Two identical halves, one each side of a 5 mm disc, make up a track pulley. Design the half. Distances are from the disc's middle.

- Belt: HTD 14M, 96 mm wide, with teeth over the middle 74 mm. The pulley has 28 teeth and is 122 mm across.
- Disc: 46 mm bore, four 5.5 mm holes on a 56 mm circle. On driven pulleys it is a sprocket whose chain, 11 mm wide, leaves at a tangent.
- Bearing: 20 × 42 × 12, from 7 to 19 mm, pressed into the half.
- Axle: 20 mm, with a collar 25 mm across and 13.6 mm long in the middle, between the two halves' bearings. The track's side plate stands at 49 mm.

The pulley passes on 40 N m, 65 N m at peak. In a round pipe the belt bears on its edges, and each half can take 2.5 kN there. Dirt and water get in. 48 a year.

The chain must get out between the halves, so the toothed rim cannot reach the middle. It runs from 19 to 48 mm, which meets 18 mm of the belt's teeth on each side and supports its loaded edge. It stops 1 mm short of the side plate.

Hub and rim are joined by a web 3.5 mm thick at 19 to 22.5 mm. The web also forms the lip that stops the bearing. The rim is 9 mm thick, and 2.6 mm remain under the 6.4 mm grooves.

A spigot of 45.94 mm, 2 mm long, centres the half in the disc. On the 56 mm circle there are two 5.5 mm holes and two M5 threads, a quarter turn apart. With the second half turned by 90°, two screws enter from each side and all four clamp the disc. One part thus serves both sides.

It is turned from 6061-T6, with rim, spigot and bearing seat in one chucking. The teeth and holes are milled.

The model, in build123d:

```python
"""Pulley half. z = 0 is the track's middle plane. The other half is turned a quarter, so that all four screws clamp the disc between them."""

import math
from build123d import *

CLEAR = {3: 3.4, 4: 4.5, 5: 5.5, 6: 6.6, 8: 9, 10: 11}
LEAD_IN = 0.5
SLIP = 0.06  # off a spigot's diameter
TIGHT = 0.02  # off the seat of a bearing's outer ring: N7
PULLEY_TEETH, PULLEY_D, PULLEY_GAP_H, PULLEY_GAP_R, PULLEY_TIP_R = 28, 122, 6.4, 4.85, 1.5  # HTD 14M groove, ISO 13050
RIM_BORE, RIM_FROM, RIM_TO, DISH_AT = 104, 19, 48, 22.5
PULLEY_HUB_D, PULLEY_SPIGOT_D, PULLEY_SPIGOT_L, PULLEY_LIP_D, PULLEY_PCD = 66, 46, 2, 36, 56
BEARING_AT = 7  # from the track's middle plane: the collar leaves 0.4 for the tolerance of the disc between the halves
TRACK_BEARING_OD, TRACK_BEARING_W = 42, 12  # 6004
SPROCKET_T = 5


def turned(*steps):
    """Revolves a half section, given as corners (diameter, z) or (diameter, z, chamfer), about z."""
    with BuildSketch(Plane.XZ, mode=Mode.PRIVATE) as section:
        with BuildLine():
            Polyline(*[(s[0] / 2, s[1]) for s in steps], close=True)
        make_face()
        for d, z, size in [s for s in steps if len(s) == 3]:
            chamfer(section.vertices().sort_by_distance((d / 2, z, 0))[0], size)
    revolve(section.sketch.faces(), axis=Axis.Z)


PULLEY_GAP_AT = PULLEY_D / 2 - PULLEY_GAP_H + PULLEY_GAP_R

seat, floor = SPROCKET_T / 2, BEARING_AT + TRACK_BEARING_W
with BuildPart() as half:
    turned((TRACK_BEARING_OD - TIGHT, seat - PULLEY_SPIGOT_L, LEAD_IN), (PULLEY_SPIGOT_D - SLIP, seat - PULLEY_SPIGOT_L, LEAD_IN), (PULLEY_SPIGOT_D - SLIP, seat), (PULLEY_HUB_D, seat, LEAD_IN), (PULLEY_HUB_D, RIM_FROM),
           (PULLEY_D, RIM_FROM, LEAD_IN), (PULLEY_D, RIM_TO, LEAD_IN), (RIM_BORE, RIM_TO, LEAD_IN), (RIM_BORE, DISH_AT), (PULLEY_LIP_D, DISH_AT), (PULLEY_LIP_D, floor), (TRACK_BEARING_OD - TIGHT, floor))
    with BuildSketch() as teeth:
        Circle(PULLEY_D / 2)
        with PolarLocations(PULLEY_GAP_AT, PULLEY_TEETH):
            Circle(PULLEY_GAP_R, mode=Mode.SUBTRACT)
        fillet([v for v in teeth.vertices() if math.hypot(v.X, v.Y) > PULLEY_D / 2 - 0.01], PULLEY_TIP_R)
    extrude(amount=RIM_TO, mode=Mode.INTERSECT)
    with PolarLocations(PULLEY_PCD / 2, 2):
        Hole(CLEAR[5] / 2)
    with PolarLocations(PULLEY_PCD / 2, 2, 90):
        Hole(5 / 2)  # M5

result = half.part
```
